Safety scanners stand on the two front corners of a driverless truck's bumper, where pallets and hand trucks can knock them. Each needs a guard.

- The scanner stands on a level steel bumper plate. Its centre is 56 mm out from the flat, bevelled face of the skirt behind it.
- Its body is 66 mm in diameter and 54 mm high. From there to 108 mm is the window, which looks round 270 degrees and must stay free.
- The cable leaves the body towards the skirt, 28 mm up.
- The scanner is put in from above and screwed from below.
- A rubber contact edge runs round the bumper and must be touched first. Keep the guard within 100 mm of the skirt's face.

We build 400 of these a year.

The window must stay clear, so the guard is exactly as high as the scanner's body, 54 mm. A wall round the body on three sides is enough, and the skirt closes the fourth, where the cable leaves.

I bend it from one strip of 3 mm S235 with four bends of 45 degrees, and weld it to the bumper. The result is 96 mm wide and reaches 94 mm out. The bevelled corners follow the round body and keep the guard back from the contact edge.

Inside, the body has 12 mm at each side and 2 mm in front, so it still drops in from above. The bends have a 4 mm inside radius. The developed strip is a plain rectangle, so it needs no more than a cut to length and four strokes of the press brake.

CAD program (OpenSCAD, mm):

```openscad
// Scanner guard.

$fn = 96;

GUARD_T = 3;
GUARD_H = 54;
GUARD_HALF = 48;
GUARD_OUT = 94;
GUARD_NOSE = 18;
BEND_R = 4;  // inside radius
TAIL = 20;   // extra leg length below y = 0, trimmed off square

// A whole outline from its right half.
function symmetric(half) = concat(
    half,
    [for (i = [len(half) - 1:-1:0]) if (half[i][0] != 0) [-half[i][0], half[i][1]]]
);

GUARD_LINE = [
    [GUARD_HALF, -TAIL],
    [GUARD_HALF, GUARD_OUT - GUARD_HALF + GUARD_NOSE],
    [GUARD_NOSE, GUARD_OUT]
];

// The section of bent sheet: line is the outer face, r is the inside radius.
module folded(line, t, r) {
    difference() {
        offset(r = r + t) offset(delta = -r - t) polygon(line);
        offset(r = r) offset(delta = -r - t) polygon(line);
    }
}

linear_extrude(height = GUARD_H)
    intersection() {
        folded(symmetric(GUARD_LINE), GUARD_T, BEND_R);
        translate([-GUARD_HALF - 1, 0])
            square([2 * GUARD_HALF + 2, GUARD_OUT + 1]);
    }
```
